A lifting column stands on this part, and the toothed belt that drives its screw runs inside it. The screw's axis is the datum. The part lies between a flat table and a 12 mm lid, 21 mm apart; the table ends at x = -86. Six M6 screws at x = -71, -33 and 33, y = ±38, and two 5 mm dowels at (0, ±39) pass from the lid into the table. The screw's pulley is 61.2 mm across its flange; the motor's, at x = -71, is 32.5 mm, runs 3.5 mm above the table and shifts 2 mm each way to tension the belt. Both hubs reach out of the space, one up and one down. A bracket begins at x = 50, and cable grommets limit y to 48 mm. The column brings down 2,300 N, and 200 N sideways 1,170 mm above the table. It stands indoors, with chips about; 20 a year.

The part is a spacer that must stay flat and stiff, with room for a belt in it. I mill it from a block of 6061: 152 x 90 mm, 21 mm high, black anodised. It runs from x = -110 to 42 and keeps clear of bracket and grommets.

From the large pulley to x = -80 the room goes right through, because the hubs need both sides open. The lid closes it above, but the table does not close all of it below: the table ends at x = -86 and the room at -97. Through a gap there, 11 mm long and 50 mm wide, chips would get to the belt and a finger to the motor's pulley. So the room has a 2 mm floor from that end to x = -80, which laps 6 mm over the table and leaves 1.5 mm under the pulley. Where the floor's edge meets the walls, the corners are rounded to 7 mm for the cutter, like those at the room's end. The room follows the belt: 66 mm wide at the large pulley, which leaves 2.4 mm beside the flange, and 50 mm wide at the motor's end, where 7.7 mm remain past the pulley at full tension. Narrowing it there keeps metal round the screws.

The column's weight and its 235 Nm of tilt go down through the walls, 12 mm thick beside the large pulley. Six screws go through lid and case into the table and clamp the stack, so the case needs no threads. The dowels, close beside the room, keep the three in line.

CAD program (build123d, mm):

```python
"""Belt case."""

from functools import cache
from itertools import product as grid
from build123d import *

CLEARANCE = {3: 3.4, 4: 4.5, 5: 5.5, 6: 6.6, 8: 9, 10: 11}
CASE_H = 21
CASE_HALF = 45
CASE_FROM = -110
CASE_TO = 42
MOTOR_X = -71
ROOM_FROM = MOTOR_X - 26
FLOOR_T, FLOOR_TO = 2, -80  # closes the room's end below, as the table ends at x = -86
CASE_SCREWS, CASE_DOWELS = list(grid((MOTOR_X, -33, 33), (-38, 38))), [(0, -39), (0, 39)]
UP = (0, 0, 1)
DOWN = (0, 0, -1)
CUT = Mode.SUBTRACT


def level(points, z):
    return [(x, y, z) for x, y in points]


def at(points, way=DOWN):
    """A place at each point, with its -z along the way that a drill or a screw goes in."""
    return [Plane(origin=p, z_dir=-Vector(way)).location for p in points]


def outline(points, plane=Plane.XY):
    """A sketch through the points; a third number rounds that corner."""
    with BuildSketch(plane) as sketch:
        Polygon(*[p[:2] for p in points], align=None)
        for x, y, r in (p for p in points if len(p) == 3):
            fillet(sketch.vertices().sort_by_distance((x, y, 0))[0], r)
    return sketch.sketch


def rectangle(x0, x1, y0, y1, r=0, plane=Plane.XY):
    return outline([(x, y, r) if r else (x, y) for x, y in ((x0, y0), (x1, y0), (x1, y1), (x0, y1))], plane)


@cache
def turned(*profile):
    """A solid of revolution about z through the points (radius, z)."""
    with BuildPart() as part:
        revolve(outline(profile, Plane.XZ), Axis.Z)
    return part.part


def sink(points, way, *profile):
    with Locations(*at(points, way)):
        add(turned((0, 0), *profile), mode=CUT)


def drill(points, d, depth, way=DOWN):
    sink(points, way, (d / 2, 0), (d / 2, -depth), (0, -depth))


def case_outline(height):
    extrude(rectangle(CASE_FROM, CASE_TO, -CASE_HALF, CASE_HALF, 6), height, UP)
    drill(level(CASE_SCREWS, height), CLEARANCE[6], height)
    drill(level(CASE_DOWELS, height), 5, height)


def room(end, z):
    """The belt's room at height z, from x = end to the large pulley; its walls lie the same wherever it ends."""
    half = 25 + 8 * (end - ROOM_FROM) / (-10 - ROOM_FROM)
    return outline([(end, -half, 7), (-10, -33, 60), (34, -33, 32), (34, 33, 32), (-10, 33, 60), (end, half, 7)], Plane.XY.offset(z))


with BuildPart() as part:
    case_outline(CASE_H)
    extrude(room(ROOM_FROM, FLOOR_T), CASE_H - FLOOR_T, UP, mode=CUT)
    extrude(room(FLOOR_TO, 0), FLOOR_T, UP, mode=CUT)  # open below, except for the floor

result = part.part
```
